A 22 kg robotic mower, built 4,000 times a year and hosed clean outdoors at 0 to 55 °C, needs the load-bearing lower half of its sealed body, closed from above by a screwed cover on a sponge cord 3.6 mm wide and 4 mm high. From the ground under the rear axle (x rearward, y right, z up) it carries two axle clamps, each on four M5 bolts in a 30 × 28 mm pattern about (0, ±132) with its top at z 125; 10 mm caster stems at (−447, ±160) in bushes of 12 mm outside diameter; 8 mm pins for 56 mm wide deck links at x −410, z 103 and 137; and a battery of 111 × 121 × 70 mm, loaded from below at x −29. A charger's fins hang through a 98 × 58 mm window at (−330, 84) and a lift motor's screw passes the floor at (−262, 0), each on its own gasket; leads pass in grommets. Circuit boards, the floating shell's front posts at (−506, ±70) and a handle at the rear stand on the floor. A kerb can push a wheel up with 535 N, 86 mm outboard of its clamp.

One piece has to hold wheels, casters and deck in line and keep water out, so I mould it in PP-GF30 with 3.5 mm walls. The floor lies at z 150 and steps down to 125 over the clamps and to 66 round the battery. The battery's pocket rises from below inside that well, so the cover stays shut when the pack is changed.

The kerb load puts 46 N m on a clamp and pulls each inner bolt with about 590 N. Brass inserts in deep bosses take it; they need a pull test. A flat floor round them would be too weak: it spans 66 mm from the well's wall to the outer wall, and the two inner bolts, 28 mm from the well, would bend it with about 11 N m. Spread over some 86 mm, that is 62 MPa in 3.5 mm, and PP-GF30 breaks near 50 MPa at 55 °C. So four ribs 2.5 mm thick and 15 mm high cross the floor over each clamp from wall to wall, at x ±15 through the bosses and at x ±30. The well's wall hangs below them and cannot hold their ends, so the moment then peaks at the bolts, at about 19 N m; the ribs bring the stress there down to about 22 MPa.

Moulded holes would not line up well enough for pivots. The link holes are cored at 7.4 mm and reamed in line to 8.03, and the bush seats are reamed to 12 mm in towers that hang 45 mm below the floor, braced by gussets.

Two ribs form a 4.6 mm groove for the cord. The cover's screws stand outside it, so they need no seals.

The model, in build123d:

```python
"""Chassis tub. The pivots and the seats of the caster bushes are reamed in line."""

import math
from functools import cache
from build123d import *

WALL = 3
BOSS, PILOT, CLEAR = 9, 3.3, 4.6  # for 4.2 mm thread-forming screws
SMALL_BOSS = 6.4
SMALL_PILOT = 2.3
INSERT_BOSS, INSERT_HOLE, INSERT_L, INSERT_FLANGE = 12, 6.4, 9.5, 8.5  # flanged M5 heat-set inserts
GASKET = 1.4
SMALL_COLLAR = 5.6
HUB_Z = 111
CLAMP_Y = 132
CLAMP_HOLES = [(x, y) for x in (-15, 15) for y in (-14, 14)]
CASTER_X = -447
CASTER_Y = 160
TOWER_FOOT = 105
TOWER_TOP = 135
BUSH_SEAT = 12
CUP_R = 12
CASTER_CAP_Z = 157.5
CHEEK_Y = 30.5
PIN_CORE, PIN_FIT = 7.4, 8.03  # the links' pivots as cored and as reamed in line
COWL_DECK = 176
FRONT_MOUNTS = [(-506, s * 70, COWL_DECK) for s in (-1, 1)]
MOUNT_POST = 11
SHELL_PLAY = 0.2
TUB_WALL, TUB_Z, RIM_Z, BASIN_Z, WELL_Z, BAY_TOP = 3.5, 150, 160, 125, 66, 138
TUB_HALF = [(-523, 82, 14), (-456, 182, 20), (35, 182, 30), (108, 112, 10)]
SEAL_HALF = [(-465, 105, 20), (-400, 165, 20), (25, 165, 25), (70, 100, 20)]
BASIN_HALF = [(-129, 158, 12), (21.5, 158, 18), (63, 98, 12)]
WELL_HALF = [(-123, 92, 10), (52, 92, 14)]
BAY_X, BAY_L, BAY_W = -29, 116, 126  # battery bay
BAY_SCREWS = [(BAY_X + x, y) for x in (-68, 0, 68) for y in (-76, 0, 76) if x or y]
OVER_DECK = [(x, s * 175) for x in (-250, -148) for s in (-1, 1)]  # reached through slots in the deck
LID_SCREWS = [(-475, 0)] + OVER_DECK + [(x, s * y) for x, y in ((-458, 125), (-380, 175), (-40, 175), (62, 129), (80, 45)) for s in (-1, 1)]
DECK_LEADS = [(-210, -142), (-310, 142)]  # grommets in the floor
GROMMET_HOLE, PLUG_HOLE = 12, 16  # a motor's plug passes the larger
BATTERY_PLUG, SOCKET_SEAT = (BAY_X + 40, 0), 149
SOCKET_SCREWS = [(BATTERY_PLUG[0], y) for y in (-21, 21)]
BOARD_Z = 159
MAIN_AT = (-186, 0)
MAIN_HOLES = [(x, y) for x in (-53, 53) for y in (-55, 55)]
DRIVERS = [(-186, -95, BOARD_Z), (-186, 95, BOARD_Z), (-70, -124, 147), (-70, 124, 147)]
DRIVER_HOLES = [(x, y) for x in (-38, 38) for y in (-23, 23)]
CASTER_SENSOR_TURN = 47
HALL_HOLES = [(-17, 0), (17, 0)]
CHARGER_AT = (-330, 84)
FINS_L = 96
FINS_W = 56
CHARGER_HOLES = [(x, y) for x in (-57, 57) for y in (-33, 33)]
HANDLE_LOW = 163
HANDLE_SCREWS = [(x, y) for x in (84, 98) for y in (-99.5, 99.5)]
GRIP_GROMMET = (61, 72, 139)
FLOAT = 24
DISCS = [(-290, -86), (-230, 86)]
LINK_X, LINK_Z, LINK_SPACING, LINK_RUN, LINK_DROP = -410, 103, 34, 108, 23
DECK_PIN_X, DECK_PIN_Z = LINK_X + LINK_RUN, LINK_Z - LINK_DROP
SCREW_X = -262
NUT_Z = 107.5
NUT_H = 12
LIFTER_TOP = NUT_Z + NUT_H + WALL
CUFF_D = 38
CUFF_H = 9
TUB_PINS, DECK_PINS = ([(x, z + k * LINK_SPACING) for k in (0, 1)] for x, z in ((LINK_X, LINK_Z), (DECK_PIN_X, DECK_PIN_Z)))
LIFT_AT = (SCREW_X, 0)
GEARBOX_HOLES = [(SCREW_X + x, y) for x in (-24, 9) for y in (-9, 9)]


def both(half):
    """A whole plan from its right half."""
    return half + [(p[0], -p[1], *p[2:]) for p in reversed(half) if p[1]]


def rect(x, y, length, width, r=0):
    return [(x + a * length / 2, y + b * width / 2, r) for a, b in ((-1, -1), (1, -1), (1, 1), (-1, 1))]


def ring(count, r, phase=0, at=(0, 0)):
    turns = [math.radians(phase + 360 * k / count) for k in range(count)]
    return [(at[0] + r * math.cos(t), at[1] + r * math.sin(t)) for t in turns]


def about(at, places):
    return [(at[0] + x, at[1] + y) for x, y in places]


def lean(height, degrees=1):
    return abs(height) * math.tan(math.radians(degrees))


def sketch(points, inset=0, z=0, least=0.5):
    """A face through corners (x, y) or (x, y, radius), drawn in by inset."""
    spots = [Vector(p[0], p[1], z) for p in points]
    hand = math.copysign(1, sum(a.cross(b).Z for a, b in zip(spots, spots[1:] + spots[:1])))
    corners = []
    for k, spot in enumerate(spots):
        u, v = (spot - spots[k - 1]).normalized(), (spots[(k + 1) % len(spots)] - spot).normalized()
        turn = math.atan2(u.cross(v).Z, u.dot(v))
        tip = spot + Vector(0, 0, hand).cross(u + v) * (inset / (1 + u.dot(v)))
        r = points[k][2] if len(points[k]) > 2 else 0
        if r:
            r = max(r - inset * hand * math.copysign(1, turn), least)
            run = r * math.tan(abs(turn) / 2)
            corners.append((tip - u * run, tip + (v - u).normalized() * r * (1 / math.cos(turn / 2) - 1), tip + v * run))
        else:
            corners.append((tip,))
    edges = []
    for corner, following in zip(corners, corners[1:] + corners[:1]):
        if len(corner) == 3:
            edges.append(Edge.make_three_point_arc(*corner))
        edges.append(Edge.make_line(corner[-1], following[0]))
    return Face(Wire(edges))


def tiers(points, *rows, least=0.5):
    """A plan lofted through rows of (z, inset)."""
    return Solid.make_loft([sketch(points, inset, z, least).outer_wire() for z, inset in rows], ruled=True)


def drafted(points, root, tip, draft=1, inset=0):
    """A plan that narrows from z = root to z = tip."""
    return tiers(points, (root, inset), (tip, inset + lean(tip - root, draft)))


def peg(at, root, tip, d, draft=1):
    """A round boss or core pin, d across at its tip."""
    base = Plane((at[0], at[1], tip), z_dir=(0, 0, root - tip), x_dir=(1, 0, 0))
    if not draft:
        return Solid.make_cylinder(d / 2, abs(root - tip), base)
    return Solid.make_cone(d / 2, d / 2 + lean(root - tip, draft), abs(root - tip), base)


def pegs(places, root, tip, d, draft=1):
    return [peg(at, root, tip, d, draft) for at in places]


def rod(start, end, d):
    way = Vector(end) - Vector(start)
    return Solid.make_cylinder(d / 2, way.length, Plane(start, z_dir=way))


def rib(a, b, root, tip, t=2, draft=0.6):
    """A rib from a to b, t thick at its tip."""
    across = Vector(a[1] - b[1], b[0] - a[0]).normalized() * (t / 2)
    points = [(p[0] + s * across.X, p[1] + s * across.Y) for p, s in ((a, -1), (b, -1), (b, 1), (a, 1))]
    return tiers(points, (tip, 0), (root, -lean(root - tip, draft)))


def gusset(a, b, root, tip, t=2.4):
    """A rib that is full height at a and runs out at b."""
    way = Vector(b[0] - a[0], b[1] - a[1])
    base = Plane((a[0], a[1], 0), x_dir=way, z_dir=(0, 0, 1))
    ends = [rect(run / 2, 0, run, wide) for run, wide in ((way.length, t + 2 * lean(root - tip, 0.6)), (way.length / 8, t))]
    return base * Solid.make_loft([sketch(ends[0], z=root).outer_wire(), sketch([(x + lean(root - tip), y) for x, y, _ in ends[1]], z=tip).outer_wire()], ruled=True)


def pin_holes(pins, d, inner=25):
    """Through both cheeks, for pins at (x, z)."""
    return [rod((x, s * inner, z), (x, s * 36, z), d) for x, z in pins for s in (-1, 1)]


def insert_seat(at, mouth, way):
    """The core for a flanged insert that lies flush."""
    rows = (0, -1), (INSERT_FLANGE / 2, -1), (INSERT_FLANGE / 2, 1), (INSERT_HOLE / 2, 1), (INSERT_HOLE / 2 - 0.1, INSERT_L + 0.7), (0, INSERT_L + 0.7)
    return spun([(r, mouth + way * z) for r, z in rows], at)


def side_slab(points, inset=0, half=400):
    """A side view (x, z) run across the mower."""
    return Solid.extrude(Plane.XZ.offset(half) * sketch(points, inset), (0, 2 * half, 0))


def section(points):
    """A half section (r, z), ready to revolve about z."""
    return Plane.XZ * sketch(points)


def spun(points, at=(0, 0)):
    return Pos(at[0], at[1]) * Solid.revolve(section(points), 360, Axis.Z)


def band(points, inner, outer, root, tip, draft=1):
    """A wall between two insets of a plan that thins toward its tip."""
    slope, past = lean(tip - root, draft), (tip - root) * 0.1
    return drafted(points, root, tip, draft, outer) - tiers(points, (root - past, inner + slope / 10), (tip + past, inner - slope * 1.1))


def cut(*tools):
    add(list(tools), mode=Mode.SUBTRACT)


def fuse(*features):
    add(list(features))


SEAL_PLAN, BAY_PLAN = both(SEAL_HALF), rect(BAY_X, 0, BAY_L, BAY_W, 6)
FLOOR_TOP, BASIN_TOP, WELL_TOP = TUB_Z + TUB_WALL, BASIN_Z + TUB_WALL, WELL_Z + TUB_WALL
CASTERS = [(CASTER_X, s * CASTER_Y) for s in (-1, 1)]
AXLE_BOLTS = [at for s in (-1, 1) for at in about((0, s * CLAMP_Y), CLAMP_HOLES)]
HOME_SENSOR, CHARGER_BOLTS = DISCS[0], about(CHARGER_AT, CHARGER_HOLES)
CHARGER_WINDOW = rect(*CHARGER_AT, FINS_L + 2, FINS_W + 2, 4)
CASTER_CAPS = [Pos(x, y) * Rot(0, 0, 90 - math.copysign(CASTER_SENSOR_TURN, y)) for x, y in CASTERS]


def mount_post(mount, floor):
    """A post that the cowl floats on, under a washer."""
    return peg(mount, floor, mount[2] + SHELL_PLAY, MOUNT_POST - 0.1, 0.7)


def mount_cores(mount, floor):
    """The screw's pilot, and the core that hollows the post's foot from below."""
    return [peg(mount, mount[2] + 1, mount[2] - 15.5, PILOT - 0.1, 0.5), peg(mount, floor - 4, mount[2] - 17.7, 6.4)]


def board_posts():
    """(x, y, floor, top) of each post that a board or a caster's cap is screwed to."""
    posts = [(*at, FLOOR_TOP, BOARD_Z) for at in about(MAIN_AT, MAIN_HOLES) + about(HOME_SENSOR, HALL_HOLES)]
    posts += [(*tuple((cap * Pos(*at)).position)[:2], FLOOR_TOP, CASTER_CAP_Z) for cap in CASTER_CAPS for at in HALL_HOLES]
    return posts + [(*at, FLOOR_TOP if z > TUB_Z else BASIN_TOP, z) for x, y, z in DRIVERS for at in about((x, y), DRIVER_HOLES)]


def tub_side_cores():
    """Slides for the link pins and the wheel leads."""
    return pin_holes(TUB_PINS, PIN_CORE) + [rod((0, s * 85, HUB_Z), (0, s * 95, HUB_Z), PLUG_HOLE) for s in (-1, 1)]


def grip_lead_core():
    return rod(Vector(GRIP_GROMMET) - Vector(4, 0, 0), Vector(GRIP_GROMMET) + Vector(4, 0, 0), GROMMET_HOLE)


@cache
def tub_blank():
    plan, basin, well = both(TUB_HALF), both(BASIN_HALF), both(WELL_HALF)
    posts = board_posts()
    skirt = [(-600, 100), (LINK_X - 30, 100), (LINK_X - 8, TUB_Z - 4), (LINK_X + 8, TUB_Z - 4), (LINK_X + 30, 100), (40, 100), (60, TUB_Z + 1), (-600, TUB_Z + 1)]
    cup = [(0, TOWER_FOOT - 1), (BUSH_SEAT / 2 - 0.6, TOWER_FOOT - 1), (BUSH_SEAT / 2 - 0.25, TOWER_TOP), (CUP_R - 0.5, TOWER_TOP), (CUP_R, FLOOR_TOP + 1), (0, FLOOR_TOP + 1)]
    with BuildPart() as piece:
        add(drafted(plan, TUB_Z, FLOOR_TOP, 2))
        add(band(plan, 3, 0, TUB_Z, TUB_Z - 11) & side_slab(skirt))
        fuse(drafted(basin, TUB_Z, BASIN_Z), drafted(well, BASIN_Z, WELL_Z))
        cut(drafted(basin, FLOOR_TOP + 1, BASIN_TOP, inset=TUB_WALL - 0.1), drafted(well, BASIN_TOP + 1, WELL_TOP, inset=TUB_WALL - 0.1))
        add(drafted(BAY_PLAN, WELL_TOP, BAY_TOP + TUB_WALL, inset=0.1 - TUB_WALL))
        cut(drafted(BAY_PLAN, WELL_Z - 1, BAY_TOP))
        fuse(band(SEAL_PLAN, -2.3, -4.6, FLOOR_TOP, RIM_Z), band(SEAL_PLAN, 4.6, 2.3, FLOOR_TOP, RIM_Z))  # groove for the seal
        fuse(*[rib((-440, y), (-130, y), FLOOR_TOP, FLOOR_TOP + 3.5) for y in (-38, 38)], rib((-400, -157), (-400, 157), FLOOR_TOP, FLOOR_TOP + 3))
        fuse(*[rib((-252, s * 38), (-252, s * 161.5), FLOOR_TOP, FLOOR_TOP + 3) for s in (-1, 1)])
        fuse(*[gusset((-521.5, y + s * 6), (-470, y + s * 6), TUB_Z, TUB_Z - 10, 2) for _, y, _ in FRONT_MOUNTS for s in (-1, 1)])  # under the shell's posts
        for s in (-1, 1):  # cheeks for the deck links
            add(drafted(rect(LINK_X - 2, s * CHEEK_Y, 28, 4.6), TUB_Z, LINK_Z - 11, 0.6))
            add(side_slab([(-470, TUB_Z), (-424, LINK_Z), (-424, TUB_Z)]) & rib((-480, s * CHEEK_Y), (-420, s * CHEEK_Y), TUB_Z + 1, LINK_Z - 5, 1.8))
        add(rib((LINK_X - 13, -CHEEK_Y), (LINK_X - 13, CHEEK_Y), TUB_Z, LINK_Z - 6, 2.2))
        fuse(*[spun([(0, TOWER_FOOT), (8.7, TOWER_FOOT), (9.2, TOWER_TOP - 3.5), (14.5, TOWER_TOP - 3.5), (15, TUB_Z), (0, TUB_Z)], at) for at in CASTERS])
        for x, y in CASTERS:  # gussets of the towers
            for turn, reach in ((0, 35), (-90, 52), (-140, 42), (90, 20)):
                fuse(gusset(*[ring(1, r, turn * math.copysign(1, y), (x, y))[0] for r in (6.8, reach)], TUB_Z, TOWER_FOOT + 14))
        fuse(*[gusset((x, s * y), (104, s * y), TUB_Z, BASIN_Z + 7) for x, y in ((60.5, 86), (49.5, 113)) for s in (-1, 1)])  # under the handle
        fuse(*pegs(CHARGER_BOLTS, TUB_Z, TUB_Z - 7, SMALL_BOSS), *pegs(CHARGER_BOLTS + GEARBOX_HOLES, FLOOR_TOP, FLOOR_TOP + GASKET, SMALL_COLLAR), *pegs(SOCKET_SCREWS, BAY_TOP + TUB_WALL, SOCKET_SEAT, SMALL_BOSS))
        fuse(*[peg(p, p[2], p[3], SMALL_BOSS + 0.6) for p in posts], *[peg(p, TUB_Z, TUB_Z - 3, SMALL_BOSS + 0.6, 10) for p in posts if p[2] == FLOOR_TOP])
        fuse(*pegs(LID_SCREWS, FLOOR_TOP, RIM_Z, BOSS + 0.4), *pegs(HANDLE_SCREWS, FLOOR_TOP, HANDLE_LOW, BOSS + 1))
        fuse(*pegs(AXLE_BOLTS, BASIN_TOP, BASIN_Z + 14, INSERT_BOSS - 1), *pegs(BAY_SCREWS, WELL_TOP, WELL_Z + 17, BOSS))
        fuse(*[rib((x, s * 90), (x, s * y), BASIN_TOP, BASIN_TOP + 15, 2.5) for x, y in ((-30, 156), (-15, 156), (15, 156), (30, 142)) for s in (-1, 1)])  # stiffen the floor over the axle clamps, from wall to wall
        fuse(*[mount_post(m, FLOOR_TOP) for m in FRONT_MOUNTS], peg(LIFT_AT, TUB_Z, LIFTER_TOP + FLOAT, 17, 2))  # the last ends the deck's float
        add(spun([(CUFF_D / 2 - 2.6, TUB_Z), (CUFF_D / 2 + 0.1, TUB_Z), (CUFF_D / 2, TUB_Z - CUFF_H), (CUFF_D / 2 - 2.4, TUB_Z - CUFF_H)], LIFT_AT))  # for the bellows
        cut(*[spun(cup, at) for at in CASTERS], *[peg((x - 10.35, y), TOWER_TOP + 0.5, TOWER_TOP - 4, 1.9) for x, y in CASTERS])  # each cup has a drain
        cut(*[peg(p, p[3] + 1, p[3] - 9.5, SMALL_PILOT - 0.1, 0.5) for p in posts], *[peg(p, BASIN_Z - 1, p[3] - 12, 3.6) for p in posts if p[2] == BASIN_TOP])
        cut(*pegs(LID_SCREWS + HANDLE_SCREWS, TUB_Z - 1, HANDLE_LOW + 1, CLEAR), *pegs(GEARBOX_HOLES, TUB_Z - 1, FLOOR_TOP + 2, 3.4))
        cut(*[insert_seat(at, BASIN_Z, 1) for at in AXLE_BOLTS])
        cut(drafted(CHARGER_WINDOW, FLOOR_TOP + 1, TUB_Z - 1), *pegs(CHARGER_BOLTS, FLOOR_TOP + 2, TUB_Z - 4, SMALL_PILOT - 0.1, 0.5), *pegs(SOCKET_SCREWS, SOCKET_SEAT + 1, SOCKET_SEAT - 9, SMALL_PILOT - 0.1, 0.5))
        cut(*pegs(BAY_SCREWS, WELL_Z - 1, WELL_Z + 14, PILOT - 0.1, 0.5), *pegs(DECK_LEADS, TUB_Z - 1, FLOOR_TOP + 1, PLUG_HOLE, 0))
        cut(peg(LIFT_AT, TUB_Z - 5, FLOOR_TOP + 1, 11.2, 0.5), drafted(rect(*BATTERY_PLUG, 14.4, 26.4, 3), BAY_TOP - 1, BAY_TOP + 5))
        cut(*[core for m in FRONT_MOUNTS for core in mount_cores(m, FLOOR_TOP)])
    return piece.part


blank = tub_blank()
side_cores = [*tub_side_cores(), grip_lead_core(), *pin_holes(TUB_PINS, PIN_FIT), *pegs(CASTERS, TOWER_FOOT - 1, TOWER_TOP + 1, BUSH_SEAT, 0)]

with BuildPart() as piece:
    add(blank)
    cut(*side_cores)

result = piece.part
```
